Copper coils at up to 460 V lie in the slots of a motor's steel stator, and this part keeps them off the steel. The core is 60 mm long. Measured from the motor's axis, each slot is 3.9 mm wide at radius 28 mm, where tooth tips narrow it to a 2.2 mm mouth, and widens with straight sides to a round bottom of 2.9 mm radius centred at 35.5 mm. A separate piece closes the mouth afterwards. The winding may reach 120 °C and is varnished in place. There are 24 slots to a motor, so 480,000 pieces are needed a year.

The part must insulate, stand 120 °C and take little room from the copper. I use polyester film 0.25 mm thick, good for about 130 °C, die cut and formed hot into a U. It takes about an eighth of the slot's area.

The U follows the slot's sides and round bottom, so no space is lost behind it. Its open side faces the bore to let the coils in. The legs end at radius 28 mm, under the tooth tips, which keep the liner from sliding out through the mouth.

It is 65 mm long and stands 2.5 mm out of the core at each end. Without these cuffs the wires would bend over the bare edge of the steel. The section is the same all along, so one flat blank and one hot former make it.

The model, in build123d:

```python
"""Slot liner."""

from math import copysign, cos, radians, sin, tan
from build123d import *

CORE_L = 60
SLOTS = 24
TOOTH_W = 3.4
SLOT_TOP = 28
SLOT_CENTRE = 35.5
FILM_T = 0.25
CUFF = 2.5
SLOT_LEAN = radians(180 / SLOTS)


def slot_radius(centre, inset):
    return centre * sin(SLOT_LEAN) - TOOTH_W / 2 - inset


def stator_slot(centre, inset, end):
    """What lies inset in a slot along +x between parallel teeth: round about radius centre, and square at radius end."""
    r = slot_radius(centre, inset)
    x, y = centre - r * sin(SLOT_LEAN), r * cos(SLOT_LEAN)
    half = y - (x - end) * tan(SLOT_LEAN)
    with BuildSketch() as slot:
        with BuildLine():
            Polyline((x, y), (end, half), (end, -half), (x, -y))
            ThreePointArc((x, -y), (centre + copysign(r, centre - end), 0), (x, y))
        make_face()
    return slot.sketch


centre = SLOT_CENTRE
inset = 0
end = SLOT_TOP

with BuildPart() as film:
    with BuildSketch(Plane.XY.offset(-CUFF)):
        add(stator_slot(centre, inset, end))
        add(stator_slot(centre, inset + FILM_T, end), mode=Mode.SUBTRACT)
    extrude(amount=CORE_L + 2 * CUFF)

result = film.part
```
